Two scrubbing discs turn under a flat deck plate, and a rubber splash skirt hangs round both. I need the wall under the plate that the skirt is drawn onto.

Heights are measured down from the plate's underside. The disc axes are 251 mm apart, and the plate's edge runs 129 mm outside them, with straight sides between two half circles. The skirt is 3 mm thick and hangs to 44 mm. A band 9 mm wide draws it on with up to 200 N of tension, and skirt and band, apart from the band's screw housing, should stay under the plate's edge. Inside the skirt each disc reaches a radius of 117 mm. Its finger ledge lies at 27 mm, and fingers need at least 13 mm of height above the ledge to pull the disc off.

It is always wet with alkaline detergent. 300 a year.

A strip of stainless 304, 1.52 mm thick, laser-cut and rolled to the plate's outline, does this without a tool, and it can be welded under a stainless plate.

Its inner radius is 122 mm. The skirt then hangs at about 123.5, more than 6 mm clear of the disc, and skirt and band together still end inside the plate's edge at 129.

The height is 12 mm. That seats the 9 mm band with 3 to spare, and leaves 27 − 12 = 15 mm for the fingers.

The strip's ends meet with a 1 mm gap in the middle of one straight side. There the band runs straight and doesn't press inward. It does pull the two half circles toward each other, though, and so puts up to 200 N of compression into each straight. The open gap can't pass that on, so the plate must: weld the strip to it on the inside for 20 mm right at each end. With a 1 mm throat that weld sees 200 / 20 = 10 N/mm² of shear, and the band, at most 7.5 mm below the plate, adds 200 × 7.5 / (20² / 6) = 23 N/mm² of bending, which is little for 304. The gap also takes up scatter in the rolled length.

The part in CadQuery (millimetres):

```python
"""Deck rim. z points up, and the plate's underside is at z = 58; the origin is midway between the disc axes, which lie along x."""

import math
import cadquery as cq

THIN = 1.52
DISC_X = 117.5
DISC_Y = -6
STAGGER = 88
HOOD_PLATE_Z = 58
RIM_R = 122
RIM_Z = 46

DISCS = [(-DISC_X, DISC_Y + STAGGER / 2), (DISC_X, DISC_Y - STAGGER / 2)]
DECK_SPAN = math.dist(*DISCS)


def hoop(radius, t, low, high, gap=1.0):
    """A strip rolled round both discs; its ends meet in the middle of one straight."""
    base = cq.Workplane("XY", origin=(0, 0, low))
    outer = base.slot2D(DECK_SPAN + 2 * (radius + t), 2 * (radius + t)).extrude(high - low)
    inner = base.slot2D(DECK_SPAN + 2 * radius, 2 * radius).extrude(high - low)
    strip = outer.cut(inner)
    if gap:
        strip = strip.cut(
            cq.Workplane("XY", origin=(0, radius, low))
            .box(gap, 2 * radius, high - low, centered=(True, True, False))
        )
    return strip


result = hoop(RIM_R, THIN, RIM_Z, HOOD_PLATE_Z)
```
